- Supports one lower corner of a laptop that stands on its long hinge edge in a sheet metal case on a robot.
- Laptop: 350 mm long, 30 mm thick, 2.2 kg, with corners rounded to 10 mm. It blows its warm air out downward through the hinge edge.
- The case's end wall stands 8.5 mm beyond the laptop's end. Inside it lies a 1.5 mm flange, which leaves 7 mm; it starts 6 mm behind the middle of the floor. The floor has a 4 mm gap along its middle, with a flat flange 24 mm deep on each side.
- Plugs enter the laptop's end from 70 mm above its lower edge.
- The laptop is dropped in from above by hand, and must end up centred. The robot jolts it at up to three times its weight.
- Two a year, one for each end.

Soft polyethylene foam cushions the jolts and needs no fixing to the laptop. The profile is laser cut from a block 20 mm thick, so one outline serves both ends.

The seat is 55 mm long and 10 mm high. Two of them leave 350 − 110 = 240 mm of the hinge edge open, with 10 mm of air below it. The laptop's rounded corner and the seat's own 2 mm rounding leave 55 − 10 − 2 = 43 mm that touch. At rest each seat bears 11 N on 43 x 20 mm, or 13 kPa, and 38 kPa in a jolt. How far the foam sinks has to be tried.

At the outer end a lip rises to 34 mm, well below the plugs. It is 6.2 mm thick and stands 0.3 mm off the laptop, so the two lips centre it to 0.3 mm. Behind the lip, 0.5 mm is free before the flange, which backs 4 of its 20 mm, and 2 mm before the wall; a sideways jolt can bend the foam that far. The top 8 mm slope back to a 2 mm edge, which guides the laptop in.

At 20 mm wide, the mat bridges the gap in the floor and rests 8 mm on each flange, where it is glued.

CAD program (FreeCAD, mm):

```python
"""Laptop mat. One under each corner of the laptop, whose exhaust lies free between them; its lip centres the laptop. The origin lies on the case's floor under the laptop's end, at one side of the mat; x points to the end wall, y up."""

import FreeCAD as App
import Part
from FreeCAD import Vector

SEAT = (55, 10, 20)
SEAT_LIP = (6.5, 34)


(length, high, wide), (lip, top) = SEAT, SEAT_LIP
corners = [(-length, 0), (lip, 0), (lip, top), (lip - 2, top), (0.3, top - 8), (0.3, high), (-length, high)]
outline = Part.makePolygon([Vector(x, y, 0) for x, y in corners + corners[:1]])
mat = Part.Face(outline).extrude(Vector(0, 0, wide))

rounded_edges = [e for e in mat.Edges if e.CenterOfMass.distanceToPoint(Vector(-length, high, wide / 2)) < 1e-4]
mat = mat.makeFillet(2, rounded_edges)

result = mat
Part.show(result)
```
